Both toggles of the right-hand breaker in a transfer switch must move together when a cam lifts one ball. Design the arm that links them. It turns on the toggles' 3 mm axle; distances across are from the breaker's inner side, next to the cam.

- Breaker: 36 mm wide, rounded to 8.8 mm radius about the axle.
- Toggle levers: 4 x 9 mm in section, centred 9 and 27 mm across, reaching 16 mm from the axle.
- Ball: centred 7.5 mm inward, on the load side, level with the axle when the toggles are upright; moves 9.2 mm as they turn ±34°.
- Ball's stud: 2.5 mm tenon, its shoulder 2.6 mm inward of the breaker; rivet head 0.7 mm high.
- Cam edge: 4.5 mm inward.
- End plate: 1.7 mm beyond the breaker's outer side. On the load side, 10.7 mm from the axle and level with it when the breaker is upright, its 7.3 mm round spacer stands 0.7 mm in from the plate.

Against a welded contact the ball may push with 170 N. Dry cabinet. 30,000 a year.

Lift and swing fix the lever: 9.2 / (2 x sin 34°) = 8.2 mm from axle to ball.

The arm is one strip of 1.2 mm C67S spring steel, stamped and bent soft into a U over the breaker, then hardened and tempered to 46 to 48 HRC and coated with zinc flake. Each cheek has a 3.1 mm hole for the axle, so the arm is held on both sides although the ball drives only one.

- **Outer cheek:** it leaves 0.2 mm to the breaker and 0.3 mm to the end plate. At full swing its edge passes the spacer by 0.2 mm.
- **Inner cheek:** 1.4 mm from the breaker, which makes room for the stud's 0.7 mm rivet head. An ear 7.4 mm wide carries the stud.
- **Web:** 12.6 mm from the axle, 3.2 mm clear of the rounded shell. At 170 N on the ball, the toggles get 170 x 8.2 / 12.6 = 111 N between them, and one with a welded contact can take it all.
- **Windows:** 4.3 x 9.4 mm, so each lever has 0.15 to 0.2 mm a side and both toggles move almost as one.

**Why spring steel:** the ball pushes 5.5 mm inward of the inner cheek's middle, and 170 x 5.5 = 935 N mm bends the web. At the inner window's near edge 780 N mm is left, on two strips 2.85 mm wide: 780 / (2 x 2.85 x 1.2² / 6) = 570 MPa, while DC01 yields at 280 MPa or less. Twist from a welded outer pole can add about as much again, roughly 1,200 MPa in all. C67S at 46 to 48 HRC yields above 1,300 MPa. Its coat is zinc flake, as electroplating can embrittle steel so hard. Both bends have 2 mm inside radius, as C67S, even soft, can crack in a bend tighter than its own thickness. They start 10 mm from the axle, clear of the 8.8 mm shell.

The part in build123d (millimetres):

```python
"""Arm. The right arm about its axle, upright, with z from the middle of the product, 35 mm inward of the breaker's inner side: the ball turns it, and it throws both toggles."""

from build123d import *

CUT = Mode.SUBTRACT
BEND = 2  # C67S, even soft, can crack in a bend tighter than its own thickness
LEVER = 8.2
STUD_TENON = 2.5
AXLE_D = 3
ARM_T, ARM_W, ARM_R, ARM_X = 1.2, 10, 12.6, (33, 71.8)
POLE = 18
BREAKER_X = 53
LOW = 4.7


def box(x0, x1, y0, y1, z0, z1, mode=Mode.ADD):
    with Locations(((x0 + x1) / 2, (y0 + y1) / 2, (z0 + z1) / 2)):
        Box(abs(x1 - x0), abs(y1 - y0), abs(z1 - z0), mode=mode)


def rods(d, z0, z1, *centres, mode=Mode.ADD):
    with Locations(*[Vector(c) + (0, 0, (z0 + z1) / 2) for c in centres or [(0, 0)]]):
        Cylinder(d / 2, abs(z1 - z0), mode=mode)


def strip(points, thickness, radius, width, plane=Plane.XY):
    """Sheet bent along a centre line, with this inside radius."""
    with BuildPart() as part:
        with BuildSketch(plane):
            with BuildLine():
                FilletPolyline(*points, radius=radius + thickness / 2)
            trace(line_width=thickness)
        extrude(amount=width / 2, both=True)
    return part.part


inner, outer = ARM_X
with BuildPart() as arm:
    add(strip([(-5, inner), (ARM_R, inner), (ARM_R, outer), (-5, outer)], ARM_T, BEND, ARM_W, Plane.YZ))
    fillet(arm.edges().filter_by(Axis.Z).group_by(Axis.Y)[0], 4.5)
    with BuildSketch(Plane.XY.offset(inner)):
        SlotCenterPoint((-LEVER / 2, 0), (0, 0), 7.4)
    extrude(amount=ARM_T / 2, both=True)
    rods(AXLE_D + 0.1, 0, outer + 1, mode=CUT)
    rods(STUD_TENON + 0.1, 0, outer, (-LEVER, 0), mode=CUT)
    for z in (BREAKER_X - POLE / 2, BREAKER_X + POLE / 2):  # windows for the toggles
        box(-2.15, 2.15, ARM_R - 1, ARM_R + 1, z - LOW, z + LOW, CUT)

result = arm.part
```
